A safety laser scanner looks out at each end of a robot. It needs a shelf that keeps it level.

- Support: a steel cross beam, 40 mm wide, with a flat top. Datum: the beam's centre line.
- Scanner: 0.67 kg, base 104 wide × 96 long, centred 55 mm in front of the datum. It has four M4 threads in its underside, 80 mm apart across and 44 mm along.
- Its screws must be reachable from below.
- The robot's skin is 108 mm in front of the datum.
- Load: a hand leaning on the scanner's front edge with 100 N.
- Indoors, dusty, some vibration.
- Quantity: 40 a year.

The scanner hangs out in front of the beam, so this is a short cantilever. A flat plate of 4 mm S235, 104 × 115 mm, does it without bends. It lies 34 mm deep on the beam and is welded there.

A hand's 100 N at the scanner's front edge acts 83 mm from the beam: 8,300/(104 × 4²/6) = 30 MPa, so the plate springs back.

The width equals the scanner's. The front edge stops 2 mm behind the scanner's own, and 7 mm behind the skin. Four 4.5 mm holes take the M4 screws from below; the nearer pair is 13 mm in front of the beam's face, which leaves room for heads and key. Outline, 6 mm corners and holes come from one laser cut.

The model, in FreeCAD:

```python
"""Scanner plate. Drawn about the scanner's centre, with its underside at z = 0 and its front toward -y; the beam's centre line lies at y = 55.
SCANNER_Y and BEAM_Y are measured from the robot's middle."""

import FreeCAD as App
import Part
from FreeCAD import Vector

CLEAR = {3: 3.4, 4: 4.5, 5: 5.5, 6: 6.6, 8: 9, 10: 11, 12: 13}
SCANNER_Y = 405
SCANNER = (104, 96, 40)
SCANNER_SCREWS = (80, 44)
TUBE_W = 40
BEAM_Y = 350
SCANNER_PLATE_T = 4
SIDES = (-1, 1)


def slab(width, length, low, high, corner, at=(0, 0)):
    """A block with rounded corners, between two heights."""
    block = Part.makeBox(width, length, high - low, Vector(at[0] - width / 2, at[1] - length / 2, low))
    upright = [e for e in block.Edges if e.BoundBox.ZLength > (high - low) / 2]
    return block.makeFillet(corner, upright)


def drill(shape, spots, d, depth):
    return shape.cut([Part.makeCylinder(d / 2, depth, spot, Vector(0, 0, -1)) for spot in spots])


def corners(span, z, at=(0, 0)):
    return [Vector(at[0] + i * span[0] / 2, at[1] + j * span[1] / 2, z) for i in SIDES for j in SIDES]


length = SCANNER_Y + SCANNER[1] / 2 - BEAM_Y + TUBE_W / 2 - 8
plate = slab(SCANNER[0], length, 0, SCANNER_PLATE_T, 6, (0, length / 2 - SCANNER[1] / 2 + 2))
plate = drill(plate, corners(SCANNER_SCREWS, SCANNER_PLATE_T), CLEAR[4], SCANNER_PLATE_T)

result = plate
Part.show(result)
```
